At the front of a mitre saw, this hand knob tightens the tilt lock by turning a 15-tooth steel pinion of module 1.5, while itself turning freely on an M8 screw that belongs to another lock. Measured forward from the back of the pinion's teeth, the pinion is 7 mm wide with its axis 22.5 mm to the side, and its 14 mm hub ends at 15 mm and its shaft at 16 mm; the table's face lies at −4 mm, a spring of 11 mm diameter must press the knob back from a seat at 23 mm, the spring's other end rests on a 13.8 mm boss at 39 mm, and a second grip needs the space beyond 48 mm. A thumb lever stands 14 mm from the knob's axis as far as 23 mm forward, then 22.5 mm away as far as 32 mm; the hand applies 2 N m, and 20,000 are made yearly.

Knob and gear are one moulding in glass-filled nylon, with the same 15 teeth as the pinion. At 2 N m a tooth carries 2,000 / 11.25 = 178 N, or about 178 / (7 × 1.5 × 0.29) = 58 MPa. That is acceptable for a hand-turned gear in this nylon.

The thumb lever decides the outline. Beside it the neck is 26.6 mm across, just inside the 14 mm. The neck starts at 8 mm, past the pinion's teeth, since it would overlap them. The part for the hand starts at 24.5 mm, beyond the lever's wide part and the shaft end, and measures 42.8 mm over its twelve ribs. It ends at 47.5 mm.

The front is hollow, with 3 mm walls, which keeps the moulding even and lets the other grip's boss enter. A post inside carries the spring at 23 mm. The bore is 8.2 mm at its inner end and widens forward for draft, so the M8 screw turns freely.

CAD program (FreeCAD, mm):

```python
"""Bevel knob."""

import math
import FreeCAD as App
import Part
from FreeCAD import Vector

DRAFT, WALL = 1, 3
FRONT_X = 303
THRUST = (8, 21, 4)  # the needle bearing of the bevel lock
GRIP_X = 359
KNOB_X = FRONT_X + THRUST[2]
KNOB_MODULE = 1.5
KNOB_TEETH = 15
KNOB_SPRING = (11, 1, 16)  # diameter, wire and fitted length


def polar(r, angle):
    return Vector(r * math.cos(math.radians(angle)), r * math.sin(math.radians(angle)), 0)


def prism(r, z0, z1, draft=DRAFT):
    """A circle raised from z0 to z1, narrowing by its draft."""
    height = abs(z1 - z0)
    far = r - height * math.tan(math.radians(draft))
    way = Vector(0, 0, math.copysign(1, z1 - z0))
    return Part.makeCone(r, far, height, Vector(0, 0, z0), way)


def fillet_bottom(shape, radius):
    """Round the lowest edge."""
    return shape.makeFillet(radius, [min(shape.Edges, key=lambda e: e.CenterOfMass.z)])


def spline(points):
    curve = Part.BSplineCurve()
    curve.interpolate(points)
    return curve.toShape()


def teeth(module, count, z0, z1, backlash=0.1):
    """An involute spur gear with a tooth on +x."""
    pitch, base = module * count / 2, module * count / 2 * math.cos(math.radians(20))
    root, tip = pitch - 1.25 * module, pitch + module

    def unwound(r):
        a = math.acos(min(base / r, 1))
        return math.degrees(math.tan(a) - a)

    def half(r):
        return 90 / count - math.degrees(backlash / 2 / pitch) + unwound(pitch) - unwound(r)

    radii = [base + (tip - base) * k / 4 for k in range(5)]
    edges = []
    for at in (k * 360 / count for k in range(count)):
        rising = [polar(r, at - half(r)) for r in radii]
        falling = [polar(r, at + half(r)) for r in reversed(radii)]
        foot = polar(root, at + half(root))
        edges += [
            Part.LineSegment(polar(root, at - half(root)), rising[0]).toShape(),
            spline(rising),
            Part.Arc(rising[-1], polar(tip, at), falling[0]).toShape(),
            spline(falling),
            Part.LineSegment(falling[-1], foot).toShape(),
            Part.Arc(foot, polar(root, at + 180 / count), polar(root, at + 360 / count - half(root))).toShape(),
        ]
    gear = Part.Face(Part.Wire(edges)).extrude(Vector(0, 0, z1 - z0))
    return gear.translated(Vector(0, 0, z0))


GRIP_BOSS = 13
KNOB_SEAT = GRIP_X - GRIP_BOSS - KNOB_SPRING[2]  # a spring keeps the bevel knob in mesh, and leaves the grip free to screw in


def make_bevel_knob():
    ring, end = 24.5, 47.5
    knob = fillet_bottom(prism(20, end, ring), 2)
    rib = fillet_bottom(prism(2.4, end, ring + 5), 1).translated(Vector(19, 0, 0))
    ribs = [rib.rotated(Vector(0, 0, 0), Vector(0, 0, 1), a) for a in range(0, 360, 30)]
    knob = knob.multiFuse(ribs + [
        prism(13.3, ring, 8),
        teeth(KNOB_MODULE, KNOB_TEETH, 0, 8, 0.15),
        prism(6.8, 0, 0.4 - THRUST[2]),
    ]).removeSplitter()
    room = (
        prism(20 - WALL, end, ring + WALL)
        .fuse(prism(10.6, ring + WALL, 10.5))
        .cut(prism(6.9, 10.5, KNOB_SEAT - KNOB_X))
    )
    return knob.cut(room).cut(prism(4.58, end, -THRUST[2], draft=0.55))


result = make_bevel_knob()
Part.show(result)
```
